At three joints of a toggle clamp a fastener passes through two outer plates, each 2 mm thick, and grips a hardened bush 4.5 mm long between them. The bush must not turn, because the clamp's arm swings on it or, at one joint, stops against it. All holes are 4 mm. At the worst joint the bush carries 2,520 N across the axis, shared by both plates. A lever sweeps over the outside of each plate with 1.65 mm of room. The clamp works indoors, and 120 of these are used a year.

With only 1.65 mm of room outside, a nut will not fit, and a clip would not clamp the bush. A rivet with low domed heads does: they are 1 mm high and leave about 0.65 mm under the lever. At 6 mm across they bear on a 1 mm ring round the hole.

The shank is 3.95 mm, an easy fit in 4 mm holes, and 8.5 mm long between the heads: two plates and the bush. Spinning the tail over squeezes that stack and locks the bush.

The steel must be soft enough to form without splitting, yet strong in shear. Two planes of 12.25 mm² carry 2,520 N at 103 MPa. Annealed 304 yields in shear at roughly 120 MPa, so it holds, with little in hand. It also needs no plating, which spinning would crack. The rivet is turned from bar with its first head on.

The model, in build123d:

```python
"""Short rivet. As spun over."""

from build123d import *

SHEET, SIDE_PLAY, TAIL_GAP = 2, 0.15, 0.2
TAIL_OUT = TAIL_GAP / 2 + SHEET  # half widths, from the middle plane outward
LINK_IN = TAIL_OUT + SIDE_PLAY
LINK_OUT = LINK_IN + SHEET
RIVET_D, RIVET_HEAD_D, RIVET_HEAD_H, RIVET_RIM, RIVET_CROWN = 3.95, 6, 1, 0.3, 2


def rivet_head(z):
    with BuildSketch(Plane.XZ) as head:
        with BuildLine():
            Polyline((RIVET_HEAD_D / 2, z + RIVET_RIM), (RIVET_HEAD_D / 2, z), (0, z), (0, z + RIVET_HEAD_H), (RIVET_CROWN / 2, z + RIVET_HEAD_H))
            TangentArc((RIVET_CROWN / 2, z + RIVET_HEAD_H), (RIVET_HEAD_D / 2, z + RIVET_RIM), tangent=(1, 0))
        make_face()
    return head.sketch


with BuildPart() as rivet:
    revolve(rivet_head(LINK_OUT), Axis.Z)
    mirror(about=Plane.XY)
    Cylinder(RIVET_D / 2, 2 * LINK_OUT)

result = rivet.part
```
